A vacuum gripper hangs from a robot on an aluminium tube, 80 mm outside and 60 mm inside, stiffened by four 8 mm ribs that reach 66 mm from the axis, at 60° to either side of the gripper's width. We need the foot that joins tube and ribs to the gripper's ejector block.

The block is 128 mm wide and 240 mm long, and four M8 screws pass through it at 46 mm across and 70 mm along from the axis. An air fitting, 20 mm over its corners, stands on the block in the middle and must pass through the foot. The gripper carries 50 kg. Hard swings add about 95 N m of tilt, in any direction, so one screw sees up to some 770 N. Every kilogram here costs arm torque. 200 robots a year, one each.

A flat plate is enough, because the ribs bring the load close to the screws. I cut it by laser from 10 mm 6061-T6, which welds to the tube and ribs, tumble it, and anodise it once it is welded.

It measures 126 x 170 mm with 8 mm corners. That covers the ribs' ends, leaves 15 mm or more from each screw's axis to the edge, and stays 1 mm inside the block's sides.

The screws stand 84 mm from the axis, 44 mm outside the tube. Without any help from the ribs, 770 N on that lever gives 34 N m. On a strip 60 mm wide that is about 34 MPa, acceptable even beside a weld.

The middle hole is 44 mm: wide enough for the fitting and a socket, yet smaller than the tube's bore, so the tube stands fully on the plate. Screw holes are 9 mm.

The part in build123d (millimetres):

```python
"""Gripper sole."""

import functools
from build123d import *

CLEAR = {3: 3.4, 4: 4.5, 5: 5.5, 6: 6.6, 8: 9, 10: 11, 12: 13.5, 16: 17.5}
SOLE = (126, 170, 10)
SOLE_SCREWS = (92, 140)


def four(w, h, x=0.0, y=0.0):
    return [(x + a * w / 2, y + b * h / 2) for a, b in ((1, 1), (-1, 1), (-1, -1), (1, -1))]


def holes(places, d):
    """Round faces, to be taken from a sketch."""
    return [Pos(*p) * Face(Wire.make_circle(d / 2)) for p in places]


@functools.cache
def make_gripper_sole():
    with BuildPart() as p:
        with BuildSketch():
            RectangleRounded(*SOLE[:2], 8)
            add(holes([(0, 0)], 44) + holes(four(*SOLE_SCREWS), CLEAR[8]), mode=Mode.SUBTRACT)
        extrude(amount=SOLE[2])
    return p.part


result = make_gripper_sole()
```
